A front strip closes the belt module of a gantry beam and needs something to screw to at each end. Design that fixing; 300 are needed a year. Take the strip's mid-height and the upright's inner face as datum. The strip is 74 mm high, weighs 0.9 kg and has two M4 holes at heights ±14 mm, 6.35 mm from the upright. The upright offers two M4 clearance holes at ±25 mm, whose axes lie 6.35 mm behind the strip's rear face. A belt idler turns 22 mm from the upright, and buffer posts above and below leave 80 mm of height. The strip comes off whenever the belt is changed.

The load is half of a 0.9 kg strip, so the screws set the size and not strength. A piece of 12.7 mm square aluminium bar, 64 mm long, puts both pairs of holes on its own middle lines. It is only sawn, then drilled and tapped in a jig.

All four holes are M4 and tapped right through, which makes the bar the same either way up and usable at both ends of the beam. The two directions cross at right angles but lie 11 mm apart in height, so no screw meets another. The bar leaves about 9 mm to the idler and 8 mm to the posts at each end. The strip can be taken off while the bar stays on the upright.

CAD program (CadQuery, mm):

```python
"""Cover bar. The origin is its middle, at the strip's mid-height and 6.35 mm from the upright's inner face; z points up and the strip lies toward -y."""

import cadquery as cq

COVER_BAR, COVER_BAR_L, STRIP_SCREWS_Z, BAR_SCREWS_Z = 12.7, 64, (-14, 14), (-25, 25)
M4 = 4

result = (
    cq.Workplane("XY")
    .box(COVER_BAR, COVER_BAR, COVER_BAR_L)
    .copyWorkplane(cq.Workplane("XZ", origin=(0, -COVER_BAR / 2, 0)))
    .pushPoints([(0, z) for z in STRIP_SCREWS_Z])
    .hole(M4)
    .copyWorkplane(cq.Workplane("YZ", origin=(COVER_BAR / 2, 0, 0)))
    .pushPoints([(0, z) for z in BAR_SCREWS_Z])
    .hole(M4)
)
```
